The robot's left emergency stop button sits on a sloping, slightly twisted shoulder of its plastic top cover. It needs a mount that gives it a flat seat. x is forward from the rear axle, y left from the robot's middle, z up from the floor.

The shoulder is made of straight lines from a lower edge at y 376, z 820 (x 94 to 809) to an upper edge at z 939, running from (292, 244) to (602, 309). The button's centre is at x 374, y 329, z 871, where the surface faces outward and about 43° up. The cover has a plumb 46 mm hole there.

The button needs a 22.3 mm hole and is held from behind by a nut 26 mm across flats. Under it lies a yellow disc, 80 mm across. People hit it with the flat of the hand, and rain runs over it. 100 a year.

The underside has to follow a twisted surface while the top is flat. Printing in PA12 powder makes that at 100 a year without a tool, and nylon stands a blow of the hand.

The body is a 2.9 mm skin that follows the shoulder, with 0.1 mm left under it for adhesive. Its outline is a lozenge, 202 mm long below, 130 mm above and 86 mm high. That spreads the blow over the cover and gives the bond a large area.

In the middle a round boss, 84 mm across, rises to a flat seat 5 mm above the surface, square to it at the button. It frames the 80 mm disc. On the slope the cover's plumb hole is about 67 mm long, and the boss covers it.

Behind, a 34 mm recess makes room for the nut, 30 mm over its corners, and leaves a 3 mm floor for it to clamp. The button's hole is 22.3 mm.

CAD program (FreeCAD, mm):

```python
"""Left bezel."""

import math
import FreeCAD as App
import Part
from FreeCAD import Vector

UP, LEFT, RIGHT = Vector(0, 0, 1), Vector(0, 1, 0), Vector(0, -1, 0)
CREASE_Z = 820
TOP_Z = 939
HULL = ((-212, 262, 60), (30, 370, 300), (850, 370, 90), (1175, 0, 110))
PLATEAU = ((-45, 45, 40), (235, 232, 300), (665, 322, 150), (1135, 0, 130))
COVER_LAP = 6
STOP_AT = (0.36, 0.43)
STOP_BOSS = 5
STOP_DISC = 80
BUTTON_HOLE = 22.3  # 22 mm push buttons to IEC 60947-5-1


def rod(diameter, z0, z1, place):
    cylinder = Part.makeCylinder(diameter / 2, z1 - z0, Vector(0, 0, z0))
    return cylinder.transformed(place.toMatrix())


def plan(corners, grow=0.0, z=0.0):
    """The edges round a plan, anticlockwise from its right rear corner."""
    ring = [(Vector(x, -y, 0), r) for x, y, r in corners] + [(Vector(x, y, 0), r) for x, y, r in corners[::-1] if y]
    arcs = []
    for k, (corner, radius) in enumerate(ring):
        back, on = [(ring[j % len(ring)][0] - corner).normalize() for j in (k - 1, k + 1)]
        half = back.getAngle(on) / 2
        centre = corner + (back + on).normalize() * (radius / math.sin(half))
        ends = (corner + back * (radius / math.tan(half)), corner, corner + on * (radius / math.tan(half)))
        arcs.append([centre + (p - centre).normalize() * (radius + grow) + UP * z for p in ends])
    edges = []
    for arc, after in zip(arcs, arcs[1:] + arcs[:1]):
        edges.append(Part.Arc(*arc).toShape())
        edges.append(Part.LineSegment(arc[2], after[0]).toShape())
    return edges


def parameter(edge, t):
    return edge.FirstParameter + t * (edge.LastParameter - edge.FirstParameter)


def point(edge, t):
    """The point at a fraction of the edge's length."""
    return edge.valueAt(parameter(edge, t))


def heading(edge, t):
    """The unit tangent at a fraction of the edge's length."""
    return edge.tangentAt(parameter(edge, t))


def on_shoulder():
    """The stop button's place on the top cover."""
    along, up = STOP_AT
    low, high = plan(HULL, COVER_LAP, CREASE_Z)[3], plan(PLATEAU, 0, TOP_Z)[3]
    rise = point(high, along) - point(low, along)
    spot = point(low, along) + rise * up
    run = ((point(low, 1) - point(low, 0)) * (1 - up) + (point(high, 1) - point(high, 0)) * up).normalize()
    out = run.cross(rise).normalize()
    return App.Placement(spot, App.Rotation(run, out.cross(run), out, "ZXY"))


def cover_shoulder(grow):
    """The right half of the top cover's shoulder, which twists from the hull's plan to the plateau's, between the rounds at both creases."""
    ribs = []
    for low, high in zip(plan(HULL, COVER_LAP, CREASE_Z), plan(PLATEAU, 0, TOP_Z)):
        count = 2 * max(2, round(max(low.Length, high.Length) / 80))
        for k in range(count):
            t = k / count
            a, b = point(low, t), point(high, t)
            low_run, high_run = heading(low, t), heading(high, t)
            way = (b - a).normalize()
            start = a + way * (9 / way.cross(low_run).Length)
            end = b - way * (14 / way.cross(high_run).Length)
            rib = [(start, 0), *[(a + (b - a) * f, f) for f in (0.27, 0.5, 0.72)], (end, 1)]
            points = []
            for p, f in rib:
                normal = (low_run * (low.Length * (1 - f)) + high_run * (high.Length * f)).cross(way).normalize()
                points.append(p + normal * grow)
            ribs.append(points)
    nose, tail = [k for k, rib in enumerate(ribs) if abs(rib[0].y) < 0.01]
    ribs = ribs[tail:] + ribs[:nose + 1]
    run = [0.0]
    for p, q in zip(ribs, ribs[1:]):
        run.append(run[-1] + (p[2] - q[2]).Length)
    rings = []
    for ring in zip(*ribs):
        curve = Part.BSplineCurve()
        curve.interpolate(Points=list(ring), Parameters=run, InitialTangent=RIGHT, FinalTangent=LEFT)
        rings.append(Part.Wire([curve.toShape()]))
    return Part.makeLoft(rings, False, False, False, 8).Faces[0]


def split_off(solid, skin, inside):
    """The piece of a solid, parted by a skin, that holds the point inside."""
    pieces = solid.generalFuse([skin])[0].Solids
    return [piece for piece in pieces if piece.isInside(inside, 1e-4, False)][0]


def make_right_bezel():
    """The dark lozenge round the stop button lies on the shoulder; its boss gives the button a flat seat."""
    place = on_shoulder()
    corners = [(-96, -42), (106, -42), (62, 44), (-68, 44)]
    profile = Part.makePolygon([Vector(x, y, -20) for x, y in corners + corners[:1]])
    lozenge = Part.Face(profile).extrude(Vector(0, 0, 40))
    lozenge = lozenge.makeFillet(12, [e for e in lozenge.Edges if e.BoundBox.ZLength > 20])
    lozenge = lozenge.transformed(place.toMatrix())

    bezel = split_off(lozenge, cover_shoulder(3), place.multVec(Vector(0, 0, -5)))
    bezel = bezel.fuse(rod(STOP_DISC + 4, -10, STOP_BOSS, place)).removeSplitter()
    bezel = split_off(bezel, cover_shoulder(0.1), place.multVec(Vector(0, 0, 4)))
    bezel = bezel.cut(rod(34, -20, STOP_BOSS - 3, place))
    bezel = bezel.cut(rod(BUTTON_HOLE, -20, 20, place))
    return bezel.removeSplitter()


result = make_right_bezel().mirror(Vector(0, 0, 0), Vector(0, 1, 0))
Part.show(result)
```
